Carries a servo motor's rotor and drives the machine. Stations are from the mounting face, positive toward the tip.
- Output: 22 h6, tip at 55, usable down to 8; key 8 x 7 x 36, 4 deep, open at the tip; M6 thread 20 deep.
- Seal lip on 28 diameter, near 3.5.
- Front bearing: bore 30, from -20 to -4, fixed both ways, with a 1.5 mm circlip in front.
- Rotor iron and end rings: bore 32, from -30 to -116, slid on from the rear; the iron has a tongue 4.9 wide and 1.5 high.
- Rear bearing: bore 20, from -137 to -123.
- Encoder: 1:10 taper, 9 at -144.5, 10 long, drawn on by an M4 screw.
- 28.65 N m peak; 490 N across at 31.5; 98 N along; 3,000 rpm.
- 20,000 a year.

Everything seats from one end or the other, so the shaft steps down both ways from a 36 mm collar. The front bearing stops against one side of it, and the rotor's first ring against the other.

Stress is low. The 18 mm round left beside the keyway sees about 25 MPa at peak torque, and the side load adds 11 MPa of bending at the 22 mm step. C45 bar is enough, and it can be induction-hardened under the seal lip.

The encoder shows every error between taper and bearings. I turn the shaft, then grind journals and taper in one holding, with small run-out grooves at the bearing shoulders for the wheel. The 28 mm land under the seal lip is plunge-ground too, after any hardening, because the spiral that turning leaves can pump oil past the lip. The journals are 0.011 mm over size and the rotor seat 0.04 mm, for press fits. A groove 5 mm wide and 2 mm deep takes the tongue, and is open at the rear so the iron can slide in.

CAD program (build123d, mm):

```python
"""Shaft."""

from math import hypot, radians, tan
from build123d import *

SHAFT_PLAY = 0.006
DRAFT = 1
EDGE, LEAD_IN, RAMP = 0.3, 0.5, 0.8  # chamfers
PITCH = {2.5: 0.45, 3: 0.5, 4: 0.7, 5: 0.8, 6: 1}
HOUSING_AT, HOUSING_L = -18.5, 110
FRONT_BEARING, FRONT_BEARING_AT = (30, 62, 16), -20  # 6206
REAR_AT, REAR_T = HOUSING_AT - HOUSING_L, 10.5
REAR_BEARING, REAR_BEARING_AT = (20, 47, 14), -137  # 6204
CAP_SPIGOT_L = 5
BACK_AT = REAR_AT - REAR_T
SHAFT_D, SHAFT_OUT, SHAFT_USABLE, LAND_D = 22, 55, 47, 28
KEY_W = 8
KEY_H = 7
KEY_L = 36
KEY_DEPTH = 4
KEYWAY_W = KEY_W - 0.03  # P9
TIP_TAP = 20
LAND_AT, COLLAR_D, CORE_SEAT_D, REAR_COLLAR_D, NECK_D, NECK_AT = 0, 36, 32, 26, 14, -143
CLIP_D = 28.6
CLIP_GROOVE_W = 1.6
BEARING_FIT = 0.011
CORE_FIT = 0.04
RELIEF_W, RELIEF_DEPTH = 1.5, 0.25  # run-outs for the grinding wheel
TAPER_D, TAPER_L, TAPER, TAPER_TAP = 9, 10, 1 / 10, 11
SPLINE_W, SPLINE_DEPTH = 5, 2
STACK_AT = -33
STACK_L = 80
STACK_END = STACK_AT - STACK_L
BALANCE_T = 3
ENCODER_AT = BACK_AT - CAP_SPIGOT_L
HUB_NOSE = 0.5
RING_SEAT_AT = STACK_AT + BALANCE_T
CLIP_AT, REAR_COLLAR_AT = FRONT_BEARING_AT + FRONT_BEARING[2], REAR_BEARING_AT + REAR_BEARING[2]
RELIEFS = [(FRONT_BEARING[0], FRONT_BEARING_AT, FRONT_BEARING_AT + RELIEF_W), (REAR_BEARING[0], REAR_COLLAR_AT - RELIEF_W, REAR_COLLAR_AT)]
CORE_SEAT_END = STACK_END - BALANCE_T - 1
TAPER_AT = ENCODER_AT - HUB_NOSE
SHAFT_END = TAPER_AT - TAPER_L


def lean(depth, angle=DRAFT):
    return depth * tan(radians(angle))


def outline(points, plane=Plane.XY):
    """A closed sketch through corners (x, y), or (x, y, radius) where a corner is rounded."""
    clockwise = sum(a[0] * b[1] - a[1] * b[0] for a, b in zip(points, [*points[1:], points[0]])) < 0
    with BuildSketch() as sketch:
        with BuildLine():
            Polyline(*[p[:2] for p in (points[::-1] if clockwise else points)], close=True)
        make_face()
        for radius in sorted({p[2] for p in points if len(p) > 2}):
            spots = [p for p in points if p[2:] == (radius,)]
            fillet([v for v in sketch.vertices() if any(hypot(v.X - p[0], v.Y - p[1]) < 1e-4 for p in spots)], radius)
    return plane * sketch.face()


def section(points):
    """The half section of a round feature, through corners (radius, z)."""
    return outline(points, Plane.XZ)


def bore_section(points):
    """The half section of all that lies between a contour and the axis."""
    return section([(0, points[0][1]), *points, (0, points[-1][1])])


def tapped(size, depth):
    """A blind tapped hole down from z = 0: the thread, then the tap drill's run-out and point."""
    core, drilled = (size - PITCH[size]) / 2, depth + 2 * PITCH[size]
    with BuildPart() as hole:
        revolve(section([(0, 0), (size / 2, 0), (size / 2, -depth), (core, -depth), (core, -drilled), (0, -drilled - lean(core, 20))]), Axis.Z)
    return hole.part


def facing_down(z):
    return Location((0, 0, z), (180, 0, 0))


def taper_r(d, along):
    return (d - TAPER * along) / 2


SHAFT_FRONT = [
    (SHAFT_D - SHAFT_PLAY, SHAFT_OUT, RAMP), (LAND_D, SHAFT_OUT - SHAFT_USABLE, RAMP),
    (FRONT_BEARING[0] + BEARING_FIT, LAND_AT, LEAD_IN), (COLLAR_D, FRONT_BEARING_AT, EDGE)]
SHAFT_REAR = [
    (NECK_D, NECK_AT, LEAD_IN), (REAR_BEARING[0] + BEARING_FIT, REAR_BEARING_AT - 1, LEAD_IN), (REAR_COLLAR_D, REAR_COLLAR_AT, EDGE),
    (CORE_SEAT_D + CORE_FIT, CORE_SEAT_END, RAMP), (COLLAR_D, RING_SEAT_AT, EDGE)]
TAPER_CONTOUR = [
    (taper_r(TAPER_D, TAPER_L) - EDGE, SHAFT_END), (taper_r(TAPER_D, TAPER_L - EDGE), SHAFT_END + EDGE), (TAPER_D / 2, TAPER_AT), (TAPER_D / 2, NECK_AT)]


def stepped(steps, way):
    """The contour over a shaft's steps, which follow each other toward +z (way 1) or -z (way -1)."""
    points = []
    for d, z, lead_in in steps:
        points += [(points[-1][0], z)] if points else []
        points += [(d / 2 - lead_in, z), (d / 2, z + way * lead_in)]
    return points


with BuildPart() as shaft:
    revolve(bore_section([*stepped(SHAFT_FRONT, -1), *reversed([*TAPER_CONTOUR, *stepped(SHAFT_REAR, 1)])]), Axis.Z)
    for r, a, b in [(CLIP_D / 2, CLIP_AT, CLIP_AT + CLIP_GROOVE_W), *[(d / 2 - RELIEF_DEPTH, a, b) for d, a, b in RELIEFS]]:
        revolve(section([(r, a), (COLLAR_D, a), (COLLAR_D, b), (r, b)]), Axis.Z, mode=Mode.SUBTRACT)
    with BuildSketch(Plane.YZ.offset(SHAFT_D / 2 - KEY_DEPTH)):
        with Locations((0, SHAFT_OUT)):
            SlotOverall(2 * KEY_L, KEYWAY_W, rotation=90)
    extrude(amount=KEY_H, mode=Mode.SUBTRACT)
    # The groove for the rotor sheets' tongues
    with BuildSketch(Plane.YZ.offset(CORE_SEAT_D / 2 - SPLINE_DEPTH)):
        with Locations((0, CORE_SEAT_END)):
            SlotCenterToCenter(2 * (STACK_AT - CORE_SEAT_END), SPLINE_W, rotation=90)
    extrude(amount=KEY_H, mode=Mode.SUBTRACT)
    for end, size, depth in ((Pos(0, 0, SHAFT_OUT), 6, TIP_TAP), (facing_down(SHAFT_END), 4, TAPER_TAP)):
        with Locations(end):
            add(tapped(size, depth), mode=Mode.SUBTRACT)
            CounterSinkHole(size / 2, size / 2 + 0.5, 2, 60)

result = shaft.part
```
